This sealed lower housing carries a robotic mower's lithium pack, electronics and drives through hosing and 0 to 45 °C; 20,000 are needed a year. From the wheel axis (x forward, y left) and lawn (z) it holds two gearmotors, 42 mm across, flanged at y ±136, z 102.5 (4.5 N m each); a 26×176×76 mm pack at x −44, entering at z 54 past a hatch; a lid at z 140; a 100×180 mm board at x −2, z 146; the deck's lift bracket at x 56 to 76, z 135; its motor at x 224, z 133; and a skirt screwed on at z 120. Deck and caster move below z 120 ahead of x 31; the deck needs a 92 mm opening at x 148, and the caster's 12 mm bushes at x 363, z 120 to 156, take 180 N acting 25 mm off their axis. Under the shelf, six screws on a 148 mm circle hold the bellows that seals the deck's opening; a 34 mm vent at x 303, y 28, a 40 mm waterproof speaker at x 288, y −46, three lead grommets at x 256 to 284, and a cap over a 19×2 mm O-ring round the tower of the caster's bushes shut the shelf's other holes. The caster's sensor board lies at z 169.7 on posts at x 325 and 344, the lift's 8 mm guide rod stands at x 224, y 27, and its slider lands on a stop at z 156.

A lithium pack and power electronics call for a flame-retardant grade, so the tub is moulded in PC-ABS V0 with 4 mm walls, 3 mm round the battery bay. It parts at the lid's sealing face, and the rear is deep while the front steps up to a shelf at z 120 over the deck and caster.

A groove 3.7 wide and 2.3 deep in the rim takes a 3 mm cord and squeezes it by 23%. The flange stands 11 mm out, so the lid's screws stay outside the seal. The battery bay is a pocket from below with its own roof, so the lid stays shut when the pack is changed.

The gearmotor seats face sideways and need a slide each. The caster's offset load is 4.5 N m; over bushes about 29 mm apart that is 155 N on each. One pin cores their tower, which is then reamed in one pass so that both bushes line up. Inside corners are rounded with half the wall.

The part in FreeCAD (millimetres):

```python
"""Tub."""

import math
import FreeCAD as App
import Part
from FreeCAD import Vector

DRAFT = 1.0
SMALL, LARGE, HEAVY = 2.9, 3.9, 4.8
CLEAR = {SMALL: 3.4, LARGE: 4.5, HEAVY: 5.5}
PILOT = {SMALL: 2.3, LARGE: 3.1, HEAVY: 3.8}
BOSS = {SMALL: 6.4, LARGE: 8.4, HEAVY: 10.4}
SKIRT_PLAN = [(465, 0, 0), (465, 32, 230), (444, 108, 90), (378, 170, 110), (118, 179, 0)]
SKIRT_POSTS = [(150, 132.5), (236, 92), (315, 62)]  # up to the tub
WHEEL_R = 102.5
CASTER_X = 363
ROD_TOP = 163
TOWER = (120, 156)
BUSH_D = 12
SPRING_POCKET = (24, 18.2)
POCKET_TOP = 136
POT_MAGNET = (16, 4.5, 8)
STEM_CAP_WALL = 1.5
STEM_CAP_TOP = ROD_TOP + POT_MAGNET[1] + 0.5 + STEM_CAP_WALL
TUB_PLAN = [(386, 0, 0), (386, 50, 30), (215, 126, 150), (-79, 126, 18), (-79, 0, 0)]
TUB_WALL, TUB_LOW, TUB_SHELF, TUB_RIM, TUB_STEP, TUB_FLANGE = 4.0, 54, 120, 140, 31, 11
SHELF_TOP = TUB_SHELF + TUB_WALL
SEAL_SCREWS = [(-90, 45), (-60, 140), (45, 140), (108, 140), (200, 140), (278, 112), (350, 80), (400, 0)]  # each moves onto the flange
SEAL_CORD, SEAL_PAD = 3, 4.5
LEAD_HOLES, VENT_AT, SPEAKER_AT = [(284, 54), (270, 68), (256, 82)], (303, 28), (288, -46)  # a grommet for each charging lead and one for the bumper's
VENT_HOLE = 7
VENT_CIRCLE = 9.5
BATTERY_X, BATTERY_SIZE, BAY_TOP = -44, (26, 176, 76), 135  # six 21700 cells stand in a row; plug, protection board and finger pocket lie at its left end
HATCH_SCREWS = [(BATTERY_X + x, y) for x in (-26, 26) for y in (0, 76)]
PLUG_Y = 64
PLUG_BOLT = 12.5
MAIN_BOARD_AT = (-2, 0, 146)
MAIN_BOARD_HOLES = [(-42, 85), (43, 65), (-42, 20), (43, 15.5)]
GEARMOTOR_FACE, GEARMOTOR_D, GEARMOTOR_BOLTS = 136, 42, 20
HALL_HOLES = (-19, -38)
LIFT = 50
DECK_X = 146
OPENING_X, OPENING_R, RING_SCREW_R = DECK_X + 2, 46, 74
BRACKET_Z = 135
BRACKET_SCREWS = [(56.5, 26), (76, 26)]
LIFT_PIN = (199, 215)
SCREW_X = 224
GUIDE_Y = 27
GUIDE_D = 8
SLIDER_FOOT = 206
GUIDE_SEAT = 133
LIFT_MOTOR_Z, LIFT_MOTOR_EARS = 133, [(217, -22), (248, -22), (248, 22)]


def slope(depth, draft=DRAFT):
    return abs(depth) * math.tan(math.radians(draft))


def pairs(places):
    """Each place and its twin on the right side."""
    return [(x, side * y, *rest) for x, y, *rest in places for side in ((1, -1) if y else (1,))]


def circle_of(count, radius, phase=0.0, centre=(0, 0)):
    turns = [math.radians(phase + 360 * k / count) for k in range(count)]
    return [(centre[0] + radius * math.cos(t), centre[1] + radius * math.sin(t)) for t in turns]


def whole(half):
    """A closed plan from its left half; points on the centre line drop out."""
    left = [c for c in half if c[1]]
    return left + [(x, -y, r) for x, y, r in reversed(left)]


def oblong(length, width, radius, x=0.0, y=0.0):
    return [(x + i * length / 2, y + j * width / 2, radius) for i, j in ((1, 1), (-1, 1), (-1, -1), (1, -1))]


def outline(corners, grow=0.0, z=0.0):
    """The wire round corners (x, y, radius), moved outward by grow."""
    spots = [Vector(x, y, z) for x, y, _ in corners]
    sense = math.copysign(1, sum(a.cross(b).z for a, b in zip(spots, spots[1:] + spots[:1])))
    bends = []
    for k, spot in enumerate(spots):
        come = (spot - spots[k - 1]).normalize()
        go = (spots[(k + 1) % len(spots)] - spot).normalize()
        turn = math.atan2(come.cross(go).z, come.dot(go))
        right = Vector((come + go).y, -(come + go).x, 0).normalize()
        tip = spot + right * (sense * grow / math.cos(turn / 2))
        if corners[k][2]:
            radius = max(corners[k][2] + grow * sense * math.copysign(1, turn), 0.4)
            leg = radius * math.tan(abs(turn) / 2)
            bends.append((tip - come * leg, tip - right * math.copysign(radius / math.cos(turn / 2) - radius, turn), tip + go * leg))
        else:
            bends.append((tip,))
    edges = []
    for bend, following in zip(bends, bends[1:] + bends[:1]):
        if len(bend) == 3:
            edges.append(Part.Arc(*bend).toShape())
        edges.append(Part.LineSegment(bend[-1], following[0]).toShape())
    return Part.Wire(edges)


def tiers(corners, *levels):
    """A solid through one outline at several levels (height, grow)."""
    return Part.makeLoft([outline(corners, grow, z) for z, grow in levels], True, True)


def drafted(corners, start, end, grow=0.0, draft=DRAFT):
    """A prism that narrows from start to end by the draft; a negative draft widens it."""
    return tiers(corners, (start, grow), (end, grow - slope(end - start, draft)))


def prism(corners, start, end, grow=0.0):
    return Part.Face(outline(corners, grow, start)).extrude(Vector(0, 0, end - start))


def lies_at(edge, z, within=0.01):
    """Whether an edge lies flat at height z."""
    return all(abs(p.z - z) < within for p in [edge.CenterOfMass, *(v.Point for v in edge.Vertexes)])


def eased(form, radius, level):
    """A form whose edges at this level are rounded: cut from a piece, it leaves round inside corners."""
    return form.makeFillet(radius, [e for e in form.Edges if lies_at(e, level)])


def peg(x, y, start, end, d, draft=0.0, on=App.Placement()):
    """A round of diameter d at start, which narrows toward end by the draft; a negative draft widens it."""
    base = on.multVec(Vector(x, y, start))
    way = on.Rotation.multVec(Vector(0, 0, math.copysign(1, end - start)))
    if not draft:
        return Part.makeCylinder(d / 2, abs(end - start), base, way)
    return Part.makeCone(d / 2, d / 2 - slope(end - start, draft), abs(end - start), base, way)


def boss(x, y, face, root, screw, on=App.Placement()):
    return peg(x, y, face, root, BOSS[screw], -0.6, on)


def pilot(x, y, face, floor, screw, on=App.Placement()):
    return peg(x, y, face, floor, PILOT[screw], 0.55, on)


def hollow_post(x, y, face, root, screw):
    """Outside and core of a tall boss: the screw bites its tip, and the rest is cored out from the root."""
    way = math.copysign(1, root - face)
    return peg(x, y, face, root, BOSS[screw] + 0.6, -1.5), peg(x, y, face + way * (3.6 * screw + 2), root + way * 8, PILOT[screw] + 0.8, -1.5)


def rib(a, b, root, tip, thick=1.8, draft=0.6):
    """A drafted rib from a to b in plan, thick at its tip."""
    a, b = Vector(*a, 0), Vector(*b, 0)
    along = (b - a).normalize()
    side = Vector(-along.y, along.x, 0) * (thick / 2)
    return drafted([(p.x, p.y, 0) for p in (a - side, b - side, b + side, a + side)], tip, root, draft=-draft)


def seal_screws():
    line = outline(whole(TUB_PLAN), TUB_FLANGE - 4.6)
    spots = [line.distToShape(Part.Vertex(x, y, 0))[1][0][0] for x, y in SEAL_SCREWS]
    return pairs([(round(p.x, 1), round(p.y, 1)) for p in spots])


def ring_screws():
    return circle_of(6, RING_SCREW_R, 30, (OPENING_X, 0))


def gearmotor_plane(side):
    """On the gearmotor's flange; z points out along the axle."""
    return App.Placement(Vector(0, side * GEARMOTOR_FACE, WHEEL_R), App.Rotation(Vector(1, 0, 0), -90 * side))


def gearmotor_bolts():
    return [(x, y) for x, y, _ in oblong(2 * GEARMOTOR_BOLTS, 2 * GEARMOTOR_BOLTS, 0)]


def caster_board_at():
    return Vector(CASTER_X, 0, STEM_CAP_TOP + 0.2)


def vent_holes():
    return [VENT_AT, *circle_of(6, VENT_CIRCLE, 0, VENT_AT)]


def speaker_screws():
    return [(SPEAKER_AT[0] + x, SPEAKER_AT[1]) for x in (-25, 25)]


def speaker_holes():
    return [SPEAKER_AT, *circle_of(6, 7.2, 0, SPEAKER_AT), *circle_of(12, 14.4, 0, SPEAKER_AT)]


def main_board_screws():
    return [(MAIN_BOARD_AT[0] + x, y) for x, y in pairs(MAIN_BOARD_HOLES)]


def plug_screws():
    return [(BATTERY_X, PLUG_Y + y) for y in (PLUG_BOLT, -PLUG_BOLT)]


def battery_bay(by=0.0):
    return drafted(oblong(*BATTERY_SIZE[:2], 3, BATTERY_X), BAY_TOP - 3 + by, TUB_LOW - 1, 0.5 + by, -0.7)


def under_shelf(by=0.0):
    """The open space under the tub's front, which the deck and the caster move in."""
    return drafted(oblong(500, 400, 0, TUB_STEP + 250), TUB_SHELF + by, 30, by, -DRAFT)


def tub_room(wall):
    room = drafted(whole(TUB_PLAN), TUB_RIM + 1, TUB_LOW + wall, -wall).cut(under_shelf(wall)).removeSplitter()
    # round both floors and the step between them
    room = room.makeFillet(wall / 2, [e for e in room.Edges if lies_at(e, TUB_LOW + wall) or lies_at(e, TUB_SHELF + wall)
                                      or all(abs(v.X - (TUB_STEP - wall)) < 2 for v in e.Vertexes)])
    room = room.cut(battery_bay(0.75 * wall))
    # round the foot of the battery bay
    room = room.makeFillet(wall / 2, [e for e in room.Edges if lies_at(e, TUB_LOW + wall)
                                      and abs(e.CenterOfMass.x - BATTERY_X) < 20 and abs(e.CenterOfMass.y) < 95])
    return room.cut(peg(CASTER_X, 0, POCKET_TOP + wall, TUB_SHELF - 1, SPRING_POCKET[0] + 2 * wall, -DRAFT))


def tub_bosses():
    """Bosses that stand in the tub: x, y, top, floor of the pilot hole, screw."""
    shelf = SHELF_TOP - 1
    return [*((x, y, BRACKET_Z, shelf, LARGE) for x, y in pairs(BRACKET_SCREWS)), *((x, y, LIFT_MOTOR_Z, shelf, SMALL) for x, y in LIFT_MOTOR_EARS),
            *((x, y, SHELF_TOP + 9, shelf, SMALL) for x, y in speaker_screws()),
            *((x, y, MAIN_BOARD_AT[2], shelf if x > TUB_STEP else BAY_TOP - 1, SMALL) for x, y in main_board_screws())]


def tub_underside_screws():
    """Blind holes for screws that come from below: x, y, face, screw."""
    return [*((x, y, TUB_SHELF, SMALL) for x, y in ring_screws()), *((x, y, TUB_SHELF, LARGE) for x, y in pairs(SKIRT_POSTS[1:])), *((x, y, TUB_LOW, LARGE) for x, y in pairs(HATCH_SCREWS)),
            *((x, y, BAY_TOP - 3, SMALL) for x, y in plug_screws())]


plan, board, apron_end = whole(TUB_PLAN), caster_board_at(), SKIRT_PLAN[-1][0] - 2
between_aprons = drafted(oblong(400, 2 * (TUB_PLAN[2][1] - 4.4), 0, 200), TUB_SHELF, 30, draft=-0.6)
between_aprons = between_aprons.fuse(drafted(oblong(400, 400, 0, apron_end + 200), TUB_SHELF, 30, draft=-DRAFT)).removeSplitter()
posts, cores = zip(*(hollow_post(board.x + x, 0, board.z, SHELF_TOP - 1, SMALL) for x in HALL_HOLES))

tub = drafted(plan, TUB_RIM, TUB_LOW).cut(eased(under_shelf().common(between_aprons).removeSplitter(), TUB_WALL / 2, TUB_SHELF))
tub = tub.fuse(tiers(plan, (TUB_RIM, TUB_FLANGE), (TUB_RIM - 3.8, TUB_FLANGE - 0.1), (TUB_RIM - 4, -1))).removeSplitter()
tub = tub.makeFillet(TUB_WALL / 2, [e for e in tub.Edges if lies_at(e, TUB_RIM - 4, 0.05)])
tub = tub.fuse([boss(x, y, face, TUB_RIM - 1, LARGE) for places, face in ((seal_screws(), TUB_RIM - SEAL_PAD), (pairs(SKIRT_POSTS[:1]), TUB_SHELF)) for x, y in places]).removeSplitter()
for side in (1, -1):
    seat = gearmotor_plane(side)
    tub = tub.fuse([peg(0, 0, 0, -13, GEARMOTOR_D + 8.6, -0.6, seat), *(boss(x, y, 0, -13, LARGE, seat) for x, y in gearmotor_bolts())]).removeSplitter()
tub = tub.cut(tub_room(TUB_WALL))
tub = tub.fuse([*(boss(x, y, top, root, screw) for x, y, top, root, screw in tub_bosses()),
                *(boss(x, y, face + 3 * screw + 3, face + 2, screw) for x, y, face, screw in tub_underside_screws())]).removeSplitter()
tub = tub.fuse([*posts, peg(CASTER_X, 0, TOWER[1], POCKET_TOP + 1, 19, -0.6), peg(SCREW_X, GUIDE_Y, GUIDE_SEAT, SHELF_TOP - 1, GUIDE_D + 6.6, -0.6)]).removeSplitter()
tub = tub.fuse(rib((LIFT_PIN[0] + 2.5, -6), (LIFT_PIN[0] + 2.5, 6), SHELF_TOP - 1, SLIDER_FOOT - LIFT, 2.4)).removeSplitter()
tub = tub.fuse(peg(*SPEAKER_AT, SHELF_TOP + 1, SHELF_TOP - 1, 41).cut(peg(*SPEAKER_AT, SHELF_TOP + 3, SHELF_TOP - 2, 36))).removeSplitter()
tub = tub.cut(peg(CASTER_X, 0, POCKET_TOP, TUB_SHELF - 1, SPRING_POCKET[0], -DRAFT).cut(peg(CASTER_X, 0, TUB_SHELF - 2, POCKET_TOP + 1, SPRING_POCKET[1], -0.6)))
tub = tub.cut([eased(battery_bay(), 1.5, BAY_TOP - 3), peg(OPENING_X, 0, TUB_SHELF - 1, SHELF_TOP + 1, 2 * OPENING_R), *cores])
tub = tub.cut(prism(plan, TUB_RIM - 0.77 * SEAL_CORD, TUB_RIM + 1, 1.6).cut(prism(plan, TUB_RIM - 5, TUB_RIM + 2, -2.1)))
for side in (1, -1):
    seat = gearmotor_plane(side)
    tub = tub.cut([peg(0, 0, 1, -18, GEARMOTOR_D + 1, 0.55, seat), peg(0, 0, 1, -1.5, GEARMOTOR_D + 6.6, on=seat),
                   *(pilot(x, y, 1, -12.6, LARGE, seat) for x, y in gearmotor_bolts())])
tub = tub.cut([*(pilot(x, y, top, root, screw) for x, y, top, root, screw in tub_bosses()),
               *(pilot(x, y, face, face + 3 * screw + 1, screw) for x, y, face, screw in tub_underside_screws()),
               *(peg(x, y, TUB_RIM - SEAL_PAD, TUB_RIM, CLEAR[LARGE], 0.6) for x, y in seal_screws()),
               *(pilot(x, y, TUB_SHELF, TUB_RIM - 3, LARGE) for x, y in pairs(SKIRT_POSTS[:1])),
               *(pilot(board.x + x, 0, board.z, board.z - 10, SMALL) for x in HALL_HOLES)])
tub = tub.cut(peg(CASTER_X, 0, *TOWER, BUSH_D))  # reamed H7 in one pass for both bushes
tub = tub.cut([peg(SCREW_X, GUIDE_Y, GUIDE_SEAT, SHELF_TOP, GUIDE_D + 0.1), peg(BATTERY_X, PLUG_Y, BAY_TOP - 4, BAY_TOP + 1, 12)])
tub = tub.cut([peg(x, y, TUB_SHELF - 1, SHELF_TOP + 1, d) for (x, y), d in (*((spot, 8) for spot in LEAD_HOLES), *((spot, VENT_HOLE) for spot in vent_holes()), *((spot, 5) for spot in speaker_holes()))])

result = tub.removeSplitter()
Part.show(result)
```
